A robot works in a dry aisle behind a partition, and its square neck, 50 × 50, reaches through to the wet side. Design the removable panel between two of the neck's ways; with it off, a fitter greases the robot's axes.

Dimensions are y from the cabinet's left face and z from the floor.
- The neck travels sideways centred at z = 1530, and dips at y = 710 and y = 1135. Keep at least 5 mm clear, but little more: clean air must leave by these gaps quickly enough to hold back acid fumes.
- The partition's opening has its lower edge at z = 945.
- Behind the panel lie a sill, tapped M6 at y = 772 and 1073, z = 966.5, and a post at y = 875, tapped M6 at z = 1220 and 1450.

Expect a 50 N push near the top, and splashes of acid and water. Twelve a year.

Fumes and splashes call for polypropylene. At 10 mm thick the panel weighs 0.361 × 0.5525 × 0.01 × 910 = 1.8 kg, so one hand can hold it while the other takes out the screws.

The sides follow from the neck. Its faces pass at y = 735 and 1110, and I give them 7 mm, so the panel runs from 742 to 1103. It stands on the partition's edge at z = 945, which carries its weight while it is being screwed on. The top is at 1497.5, 7.5 under the passing neck.

Four plain 6.6 holes match the threads behind: two at the foot and two up the post. With only the foot screwed, a push at the top would bend the whole height of the plate; the upper post screw is 47.5 below the top edge.

It is flat, with no seats or bends, so sawing and drilling finish it.

CAD program (CadQuery, mm):

```python
"""Middle access panel, drawn lying flat: X is y from the cabinet's left face, Y is z from the floor, and Z runs through the thickness toward the wet side."""

import cadquery as cq

WALL = 10
SEAT_GAP = 0.5
BATH_Y, RINSER_Y = 270, (710, 1135)
TANK_Z = 480
REST_H = 25
EAR_Z = 307
TOE_PLAY = 10
LIFT_OVERTRAVEL = 5
DIP = 495
FULL_DIP = DIP + TOE_PLAY
CARRIER_Z = TANK_Z + REST_H + DIP
ARM_DROP = 198
ARM_Z = CARRIER_Z + EAR_Z + ARM_DROP
NECK_UP = 25
SLOT_W = 64
NECK_Z = ARM_Z + NECK_UP
SLOT_FOOT, ACCESS_Z, ACCESS_END = NECK_Z - FULL_DIP - LIFT_OVERTRAVEL - SLOT_W / 2, (945, NECK_Z - SLOT_W / 2 - SEAT_GAP), 1740
ACCESS_Y = [(BATH_Y + SLOT_W / 2, RINSER_Y[0] - SLOT_W / 2), (RINSER_Y[0] + SLOT_W / 2, RINSER_Y[1] - SLOT_W / 2),
            (RINSER_Y[1] + SLOT_W / 2, ACCESS_END - SEAT_GAP)]  # three screwed panels of the partition lay the robot's axes open
ACCESS_HOLES = [[(y, (ACCESS_Z[0] + SLOT_FOOT) / 2) for y in (y0 + 30, y1 - 30)] for y0, y1 in ACCESS_Y]
ACCESS_POST_Y = (490, 875, 1330)
ACCESS_POST_HOLES_Z = (1220, 1450)
CLEAR = {3: 3.4, 4: 4.5, 5: 5.5, 6: 6.6, 8: 9}

k = 1
(y0, y1), (z0, z1) = ACCESS_Y[k], ACCESS_Z

result = (
    cq.Workplane("XY")
    .moveTo((y0 + y1) / 2, (z0 + z1) / 2)
    .rect(y1 - y0, z1 - z0)
    .pushPoints(ACCESS_HOLES[k] + [(ACCESS_POST_Y[k], z) for z in ACCESS_POST_HOLES_Z])
    .circle(CLEAR[6] / 2)
    .extrude(WALL)
)
```
